A worm turns this gear, and the gear turns the axle of a toy car's wheel. Take the middle of the toothed face as datum, with plus toward the wheel; sizes in mm.

- Worm: acetal, one start, module 0.5, 20 degree flanks, pitch diameter 5, its axis 13.5 from the axle and square to it. The reduction is 44:1.
- Axle: 2 across, knurled to 2.18 from -4.0 to +3.9. The gear is pressed on toward plus.
- Stop: a ring's flat end, 4.9 across, at +2.1.
- Chassis slot: 17 long and 3.4 wide, centred on the datum, from 8.5 to 10.1 above the axle. Beside the slot nothing may reach 8.5 from the axle.
- Bearing at -9.4.
- Load at stall: 41 mN m and 1.4 N of thrust. It runs dry at up to 82 rpm.
- 100,000 a year.

The ratio and the centre distance settle the teeth: 44 of module 0.5, 23 mm over the tips. I keep them straight, so the mould opens without turning. A straight tooth across a climbing thread works only if it is narrow, hence a face of 2 mm, with the tooth thinned by 0.08 mm for backlash. At stall the tooth carries 41 / 11 = 3.7 N.

Acetal runs dry and moulds small teeth cleanly. The worm is acetal too, though, and that pair wears faster than acetal on steel. How long it lasts is still to be tested: before the series, moulded pairs must run in the car through ten sets of batteries. If teeth skip by then, the gear must be moulded in PBT, which wears less against acetal. Recesses of 0.3 mm on both faces leave a web of 1.4 mm, about as thick as the rim, so the disc cools evenly.

Two millimetres of bore would let the gear wobble. A hub of 1.1 mm reaches the stop on one side, and a 3 mm extension on the other brings the seat to 6.1 mm. The extension is shaped as a ten-tooth pinion that drives nothing. The bore is 1.98 mm, so the knurl does the gripping.

The part in CadQuery (millimetres):

```python
"""Gear. The hub, on +z, stops on the ring; the pinion, on -z, drives nothing and lengthens the seat."""

import math
import cadquery as cq

LEFT, RIGHT = (-1, 1)
DRAFT = 1
LEAD_IN = 0.3
MODULE, PRESSURE_ANGLE, ROOT_FILLET = 0.5, 20, 0.12
GEAR_TEETH, GEAR_W = 44, 2
GEAR_HUB_D, GEAR_BOSS_D, GEAR_RIM_D, GEAR_RECESS = 4.6, 7, 18, 0.3
PINION_TEETH, PINION_W, PINION_SHIFT = 10, 3, 0.4
BACKLASH = 0.08  # taken off both the gear's tooth and the worm's thread
PRESS_BORE = 1.98  # 1 % tight on a 2 mm shaft; the axle's knurl bites 0.2 and takes up the mould's scatter
DRIVE_Y = 18.4
SLEEVE_L = 5.2
OUTER_SLEEVE_Y = 26.3
RING_L = 3
END_FLOAT = 0.4
RING_Y = OUTER_SLEEVE_Y - (SLEEVE_L + END_FLOAT) / 2
GEAR_HUB_L = RING_Y - RING_L - DRIVE_Y - GEAR_W / 2


def toothed(teeth, bottom, top, shift=0):
    """An involute spur gear with a tooth on +x, from z = bottom to z = top."""
    pitch_r = teeth * MODULE / 2
    base_r = pitch_r * math.cos(math.radians(PRESSURE_ANGLE))
    root_r, tip_r = pitch_r + (shift - 1.25) * MODULE, pitch_r + MODULE
    thickness = MODULE * (math.pi / 2 + 2 * shift * math.tan(math.radians(PRESSURE_ANGLE))) - BACKLASH

    def involute(r):
        angle = math.acos(min(base_r / r, 1))
        return math.tan(angle) - angle

    def flank(r, tooth, hand):
        half = thickness / (2 * pitch_r) + involute(pitch_r) - involute(r)
        angle = 2 * math.pi * tooth / teeth + hand * half
        return r * math.cos(angle), r * math.sin(angle)

    start_r = max(root_r, base_r)
    middle_r = (start_r + tip_r) / 2
    outline = cq.Workplane("XY", origin=(0, 0, bottom)).moveTo(*flank(root_r, 0, LEFT))
    for tooth in range(teeth):
        if tooth > 0:
            outline = outline.lineTo(*flank(root_r, tooth, LEFT))
        if start_r > root_r:
            outline = outline.lineTo(*flank(start_r, tooth, LEFT))
        outline = (
            outline.threePointArc(flank(middle_r, tooth, LEFT), flank(tip_r, tooth, LEFT))
            .lineTo(*flank(tip_r, tooth, RIGHT))
            .threePointArc(flank(middle_r, tooth, RIGHT), flank(start_r, tooth, RIGHT))
        )
        if start_r > root_r:
            outline = outline.lineTo(*flank(root_r, tooth, RIGHT))
    return (
        outline.close()
        .extrude(top - bottom)
        .edges("|Z")
        .filter(lambda edge: math.hypot(edge.Center().x, edge.Center().y) < root_r + 0.001)
        .fillet(ROOT_FILLET)
    )


def bore_mouths(part, d):
    return part.edges("%CIRCLE").filter(lambda edge: edge.IsClosed() and abs(edge.radius() - d / 2) < 0.001)


def recess(z):
    return (
        cq.Workplane("XY", origin=(0, 0, z))
        .circle(GEAR_RIM_D / 2)
        .circle(GEAR_BOSS_D / 2)
        .extrude(GEAR_RECESS)
    )


pinion = toothed(PINION_TEETH, -GEAR_W / 2 - PINION_W, 0, PINION_SHIFT)
hub = cq.Workplane("XY", origin=(0, 0, GEAR_W / 2)).circle(GEAR_HUB_D / 2).extrude(GEAR_HUB_L, taper=DRAFT)

gear = (
    toothed(GEAR_TEETH, -GEAR_W / 2, GEAR_W / 2)
    .cut(recess(GEAR_W / 2 - GEAR_RECESS))
    .cut(recess(-GEAR_W / 2))
    .union(pinion)
    .union(hub)
    .faces(">Z")
    .workplane(origin=(0, 0, 0))
    .hole(PRESS_BORE)
)

result = bore_mouths(gear, PRESS_BORE).chamfer(LEAD_IN)
```
